The wrist hangs from a palletizing arm, carries the tool's drive, and is kept level by a link. Datum: wrist pivot; x rearward, z up, "out" toward the link.
- Forearm fork: 56 mm gap, open to 78 mm behind the pivot, 30 mm pin, 50 mm between its spacers; 120 mm over its bearing covers, which are 88 mm across. The forearm, 110 wide, swings from 15° above level to 120° below.
- Link pin: 25 mm, at x −290, z 160, clamping out 106 to 143.
- Reducer below: axis x −200, face z −101, 145 mm flange, 124 spigot, 19 mm of gears above the face, sixteen M6 on radius 66.5.
- Servo above: 80 square, face z −35, 70 pilot, M5 on a 90 circle, 47 mm shaft seal.
- Limit switch: 63 mm from the pivot, at out −26; it must see metal from 7° above the rearward line downward.
- User plate: M5 at x −190, z −28 and −4, out −86.
- Cable clamp: M5, 40 apart, at x −78, z −22, out −66.
- Load: 60 kg on the tool axis, plus 0.5 g.
- IP54; 300 a year.

Three places have to hold together: the pivot, the drive's axis 200 mm ahead, and the link's pin, which lies out to one side. One casting does this without joints. It is of aluminium A356, because it hangs at the arm's full reach, and is sand-cast with two cores: one shapes the bowl and the gear room, the other the pocket between the tongue and the side wall, which neither half of the mould can reach.

A 50 mm tongue fills the fork between the spacers. A bowl holds the servo upright, with the gear room under it, 24 mm deep. From the bowl a side wall, about 34 mm thick, leans out by 15° to the link's boss. Where the forearm swings past, the wall keeps 59 mm from the mid-plane, against the forearm's 55. The fork's bearing covers reach 60, so the wall passes round them: its edge stays 54 mm from the pivot, against their radius of 44. A buttress blends the wall's front bar into the bowl's rim.

The servo's seat is 116 mm across, which leaves a gutter round the flange. Two 8 mm holes drain it, and an O-ring groove under the servo's pilot keeps water out of the gear room. A tail on the tongue, 72 mm in radius, ends 7° above the rearward line and trips the switch there.

CAD program (CadQuery, mm):

```python
"""Wrist housing."""

import math
import cadquery as cq

WRIST_REACH = 200
FRONT_SIDE = (-290, 160)
DRAFT = 1.5
STOCK = 3  # on every cast face that is machined
LEAD = 1  # lead-in of seats
PITCH = {3: 0.5, 4: 0.7, 5: 0.8, 6: 1, 8: 1.25, 10: 1.5, 12: 1.75, 16: 2}
TAP_DRILL = {3: 2.5, 4: 3.3, 5: 4.2, 6: 5, 8: 6.8, 10: 8.5, 12: 10.2, 16: 14}
DRILL_POINT = 140
PLUG_THREAD = 10
PLUG_SPOT = 18
PLUG_DRILL = 9
PLUG_DEPTH = 13
SQUEEZED = 0.8
CUP_RING = (56, 3)
PILOT_GROOVE = 4  # for the O-ring under an upright servo's pilot


def polar(r, degrees, about=(0, 0)):
    return about[0] + r * math.cos(math.radians(degrees)), about[1] + r * math.sin(math.radians(degrees))


def ring_of(r, count, first=0, about=(0, 0)):
    return [polar(r, first + 360 * k / count, about) for k in range(count)]


class J4:
    od = 145
    barrel = 124
    case_screw = 6
    case_holes = ring_of(66.5, 16, 11.25)


class SMALL:
    pilot = 70
    screw = 5
    circle = 90
    stub = 30
    sleeve = 30
    seal = (30, 47, 7)


MOTOR_PILOT = 3
PILOT_DEPTH = 4
SEAL_SHOULDER = 16


class ROD_BEARING:
    bore = 25


class HUB_BEARING:
    bore = 30


WRIST_CLAMP_SPAN = 40


def motor_holes(motor, about=(0, 0)):
    return ring_of(motor.circle / 2, 4, 45, about)


def moved(points, by):
    return [(x + by[0], y + by[1]) for x, y in points]


def top(z):
    return cq.Plane((0, 0, z), (1, 0, 0), (0, 0, 1))


def under(z):
    return cq.Plane((0, 0, z), (1, 0, 0), (0, 0, -1))


def near(out):
    return cq.Plane((0, -out, 0), (1, 0, 0), (0, -1, 0))


def far(out):
    return cq.Plane((0, -out, 0), (1, 0, 0), (0, 1, 0))


def flipped(points):
    """The same places, on a face that looks the other way."""
    return [(x, -y) for x, y in points]


def outline(*corners):
    """A flat face through corners (x, y) or (x, y, radius)."""
    flat = cq.Sketch().polygon([c[:2] for c in (*corners, corners[0])])
    for x, y, *radius in corners:
        if radius:
            flat = flat.reset().vertices(cq.selectors.NearestToPointSelector((x, y, 0))).fillet(radius[0])
    return flat.reset()


def disc(r, at=(0, 0)):
    return cq.Sketch().push([at]).circle(r).reset()


def panel(x0, x1, y0, y1, r):
    return outline((x0, y0, r), (x1, y0, r), (x1, y1, r), (x0, y1, r))


def double_arrow(length, width):
    """The sunk field that marks an axis's direction."""
    x, y = length / 2, width / 2
    return outline((-x, 0, 2), (y - x, -y, 2), (x - y, -y, 2), (x, 0, 2), (x - y, y, 2), (y - x, y, 2))


def tapered(face, start, end, draft, edge=0):
    """The face drawn from z = start to end, narrowing by the draft, with a round edge at the end."""
    side = cq.Workplane("XY").placeSketch(face).extrude(abs(end - start), taper=draft)
    if edge:
        side = side.faces(">Z").edges().fillet(edge)
    if end < start:
        side = side.mirror("XY")
    return side.translate((0, 0, start))


def slab(face, low, high, parting, edge=0, draft=DRAFT):
    """A cast form from z = low to high: the face is its widest outline, at the parting; its free ends have round edges."""
    return tapered(face, parting, low, draft, edge).union(tapered(face, parting, high, draft, edge))


def lathed(*corners):
    """The solid of a half section (r, z) or (r, z, radius) about Z."""
    return cq.Workplane("XZ").placeSketch(outline(*corners)).revolve(360, (0, 0, 0), (0, 1, 0))


def cut(body, plane, points, tool):
    """Takes the tool out of the body at each point of the plane."""
    shape = tool.val()
    return body.cut(cq.Workplane(plane).pushPoints(points).eachpoint(lambda place: shape.moved(place), True))


def faced(body, plane, points, d, height=STOCK + 3):
    return cut(body, plane, points, cq.Workplane("XY").circle(d / 2).extrude(height))


def seat(body, plane, points, d, depth, lead=LEAD):
    """A bored seat with a flat floor and a lead-in."""
    if lead:
        tool = lathed((0, 0), (d / 2 + lead, 0), (d / 2, -lead), (d / 2, -depth), (0, -depth))
    else:
        tool = cq.Workplane("XY").circle(d / 2).extrude(-depth)
    return cut(body, plane, points, tool)


def point_of(d):
    return d / 2 / math.tan(math.radians(DRILL_POINT / 2))


def drilled(body, plane, points, d, depth):
    return cut(body, plane, points, lathed((0, 0), (d / 2, 0), (d / 2, -depth), (0, -depth - point_of(d))))


def thread_depth(size):
    return 2 * size


def drill_depth(size, depth):
    return depth + 3 * PITCH[size]


def tapped(body, plane, points, size, depth=None, core=None, core_depth=None):
    depth = depth or thread_depth(size)
    core, deep = core or TAP_DRILL[size], core_depth or drill_depth(size, depth)
    tool = lathed((0, 0), (size / 2, 0), (size / 2, -depth), (core / 2, -depth), (core / 2, -deep), (0, -deep - point_of(core)))
    return cut(body, plane, points, tool)


def grease_port(body, plane, points, depth):
    """A spot face, the plug's thread and the way to the gear room."""
    body = faced(body, plane, points, PLUG_SPOT, 12)
    return tapped(body, plane, points, PLUG_THREAD, PLUG_DEPTH, PLUG_DRILL, depth)


def pilot_groove_depth(cord):
    return MOTOR_PILOT + SQUEEZED * cord


def pilot_groove(body, plane, at, o_ring):
    inner, outer = sum(o_ring) - PILOT_GROOVE, sum(o_ring) + PILOT_GROOVE
    return cut(body, plane, [at], cq.Workplane("XY").circle(outer / 2).circle(inner / 2).extrude(-pilot_groove_depth(o_ring[1])))


EYE_R, EYE_IN, EYE_OUT, EYE_CAST = 34, 106, 143, 120  # a boss that holds a rod's pin


def motor_seat(body, z, motor, at):
    """Pilot, lip seal's seat, the pinion's way and the four threads of a servo."""
    body = seat(body, top(z), [at], motor.pilot, PILOT_DEPTH)
    body = seat(body, top(z - PILOT_DEPTH), [at], motor.seal[1], motor.stub - PILOT_DEPTH)
    body = seat(body, top(z - motor.stub), [at], motor.sleeve + 4, SEAL_SHOULDER, 0)
    return tapped(body, top(z), motor_holes(motor, at), motor.screw)


def pin_eye(body, inner, outer, at, inner_stock=STOCK):
    """Both faces of a boss, and the bored hole of a rod's pin."""
    body = faced(body, outer, [at], 80)
    body = faced(body, inner, flipped([at]), 80, inner_stock + 3)
    body = seat(body, outer, [at], ROD_BEARING.bore, EYE_OUT - EYE_IN + 1)
    return seat(body, inner, flipped([at]), ROD_BEARING.bore, 2 * LEAD)


FORK_OUT = 56
CUP, CUP_R = (-WRIST_REACH, 0), 82
CUP_RIM, J4_MOTOR, J4_FLOOR, J4_MOUNT = 12, -35, -77, -101
TONGUE_HALF, TONGUE_R = 25, 40
TAIL_R, TAIL_EDGES, TAIL_FACE_AT, TAIL_FACE = 72, (-18, 7), (50, -6), 60
EAR_RISE, EAR_LEAN, EAR_START, EAR_THICK = math.degrees(math.atan2(FRONT_SIDE[1], -FRONT_SIDE[0])), 15, 54, 35  # the side wall leans out toward the link's pin
BUTTRESS = [(-135, 150), (-113, 150), (-80, 58, 200), (-60, 17, 26), (-40, 9, 4), (-40, -40), (-135, -40)]
CUP_PAD, CUP_PAD_SCREWS = -86, [(CUP[0] + 10, z) for z in (-28, -4)]
J4_PORT, J4_PORT_OUT = (CUP[0], -85), 69
EAR_STOCK = 10  # the wall stands so far over the ear's inner face
CUP_SEAT = 116  # it leaves a gutter round the servo's flange
DRAINS, DRAIN, DRAIN_SPOT, DRAIN_OUT, DRAIN_DEPTH = [(CUP[0] + side * 34, J4_MOTOR + 2) for side in (-1, 1)], 8, 12, -62, 20  # from the gutter out through the far wall
WRIST_CLAMP, WRIST_CLAMP_SEAT = (-78, -22), -66  # a post on the tongue's far side
WRIST_CLAMP_SCREWS = ring_of(WRIST_CLAMP_SPAN / 2, 2, 90, WRIST_CLAMP)


def leaning(depth):
    """All that lies further out than the wall's face less depth."""
    return (
        cq.Workplane("XY")
        .box(1000, 1000, 300, centered=(True, True, False))
        .rotate((0, 0, 0), (0, 1, 0), EAR_LEAN)
        .rotate((0, 0, 0), (0, 0, 1), -EAR_RISE)
        .translate((0, 0, EAR_START - depth))
    )


def buttress(rear_end):
    return cq.Workplane("YZ", origin=(rear_end, 0, 0)).placeSketch(outline(*BUTTRESS)).extrude(-240)


def wrist_casting():
    """The side view's forms are drawn flat, with z toward the near side, then stood up."""
    wall = outline((-312, 150, 10), (-232, -56, 85), (-36, -58, 14), (-76, 46, 10), (-150, 62, 160), (-268, 172, 10))
    recess = outline((-288, 122, 10), (-224, -47, 72), (-52, -48, 12), (-84, 38, 12), (-154, 53, 170), (-232, 124, 12))
    window = outline((-274, 128, 13), (-236, 13, 36), (-104, 13, 9), (-180, 56, 150))
    plate = outline((-150, -55, 6), (-40, -55, 60), (20, -30, 10), (20, 30, 10), (-70, 33, 40), (-150, 4, 6))
    tail = outline((20, -22, 3), *[(*polar(TAIL_R, a), 3) for a in TAIL_EDGES], (*polar(20, TAIL_EDGES[1]), 3))
    bridge = outline((-190, -54, 6), (-46, -54, 8), (-74, 8, 8), (-100, 8, 8), (-100, -30, 10), (-190, -30, 6))

    side = (
        tapered(wall, TONGUE_HALF + 3, 170, 0.8)
        .intersect(leaning(EAR_THICK).union(buttress(CUP[0]).rotate((0, 0, 0), (1, 0, 0), -90)))
        .cut(leaning(0))
    )
    front = max(side.faces().vals(), key=lambda f: f.normalAt().z * f.Area())
    side = side.newObject(front.outerWire().Edges()).fillet(3)

    swing = cq.Workplane("XY").polyline([(-30, -42), (-247, 205), (0, 205)]).close().extrude(FORK_OUT + 3)  # room for the forearm when it hangs over the wrist
    side = (
        side.cut(tapered(recess, 170, 50, 1).intersect(leaning(7)))
        .cut(tapered(double_arrow(124, 36), 170, 50, 0.8).translate((-140, -17, 0)).intersect(leaning(8.5)))
        .cut(tapered(window, 170, 40, 1))
        .cut(swing)
    )
    side = (
        side.union(slab(disc(EYE_R + 0.5, FRONT_SIDE), EYE_IN - STOCK, EYE_OUT + STOCK, EYE_CAST, 2))
        .union(slab(plate, -TONGUE_HALF + 2, TONGUE_HALF - 2, 0, 3))
        .union(slab(disc(TONGUE_R), -TONGUE_HALF - STOCK, TONGUE_HALF + STOCK, 0))
        .union(slab(tail, -TONGUE_HALF - STOCK, TONGUE_HALF - 2, 0))
        .union(tapered(bridge, 0, 100, DRAFT).cut(leaning(12)))  # the bridge to the side wall
        .union(tapered(panel(CUP[0] - 16, CUP[0] + 24, -42, 8, 6), -55, CUP_PAD - STOCK, DRAFT, 2))
        .union(tapered(panel(-10, 10, -28, 28, 8), -TONGUE_HALF + 6, WRIST_CLAMP_SEAT - STOCK, DRAFT).translate((*WRIST_CLAMP, 0)))
    )
    cup = lathed((0, J4_MOUNT - STOCK), (J4.od / 2, J4_MOUNT - STOCK), (J4.od / 2, -50, 150), (CUP_R, CUP_RIM, 2), (0, CUP_RIM))
    return side.rotate((0, 0, 0), (1, 0, 0), 90).union(cup.translate((*CUP, 0))).cut(cup_room())


def cup_room():
    """The motor's bowl, the way down, and the gear room."""
    gears, way = J4.barrel / 2 - STOCK, SMALL.sleeve / 2 - 1
    room = lathed(
        (0, J4_MOUNT - 10),
        (gears, J4_MOUNT - 10),
        (gears, J4_FLOOR - STOCK, 3),
        (way, J4_FLOOR - STOCK),
        (way, J4_MOTOR + STOCK),
        (65, J4_MOTOR + STOCK, 4),
        (74, CUP_RIM + 1),
        (74, 120),
        (0, 120),
    ).translate((*CUP, 0))
    servo = lathed((0, J4_MOTOR + STOCK), (CUP_SEAT / 2 + 2, J4_MOTOR + STOCK), (CUP_SEAT / 2 + 5, 60), (0, 60)).translate((*CUP, 0))
    return room.cut(buttress(CUP[0] + CUP_R).cut(servo))


wrist = wrist_casting()
wrist = faced(wrist, under(J4_MOUNT), [CUP], J4.od + 6)
wrist = seat(wrist, under(J4_MOUNT), [CUP], J4.barrel, J4_FLOOR - J4_MOUNT)
wrist = tapped(wrist, under(J4_MOUNT), moved(J4.case_holes, CUP), J4.case_screw)
wrist = faced(wrist, top(J4_MOTOR), [CUP], CUP_SEAT)
wrist = motor_seat(wrist, J4_MOTOR, SMALL, CUP)
wrist = pilot_groove(wrist, top(J4_MOTOR), CUP, CUP_RING)
wrist = faced(wrist, far(DRAIN_OUT), flipped(DRAINS), DRAIN_SPOT, 20)
wrist = drilled(wrist, far(DRAIN_OUT), flipped(DRAINS), DRAIN, DRAIN_DEPTH)
wrist = faced(wrist, far(WRIST_CLAMP_SEAT), flipped([WRIST_CLAMP]), 62)
wrist = tapped(wrist, far(WRIST_CLAMP_SEAT), flipped(WRIST_CLAMP_SCREWS), 5)
wrist = pin_eye(wrist, far(EYE_IN), near(EYE_OUT), FRONT_SIDE, EAR_STOCK)
for plane in (near(TONGUE_HALF), far(-TONGUE_HALF)):
    wrist = faced(wrist, plane, [(0, 0)], 2 * TONGUE_R + 2)
    wrist = seat(wrist, plane, [(0, 0)], HUB_BEARING.bore, TONGUE_HALF + 1)
wrist = faced(wrist, far(-TONGUE_HALF), flipped([TAIL_FACE_AT]), TAIL_FACE)
wrist = grease_port(wrist, near(J4_PORT_OUT), [J4_PORT], 16)
wrist = grease_port(wrist, far(-J4_PORT_OUT), flipped([J4_PORT]), 16)
wrist = faced(wrist, far(CUP_PAD), flipped(CUP_PAD_SCREWS), 80)
wrist = tapped(wrist, far(CUP_PAD), flipped(CUP_PAD_SCREWS), 5)

result = wrist
```
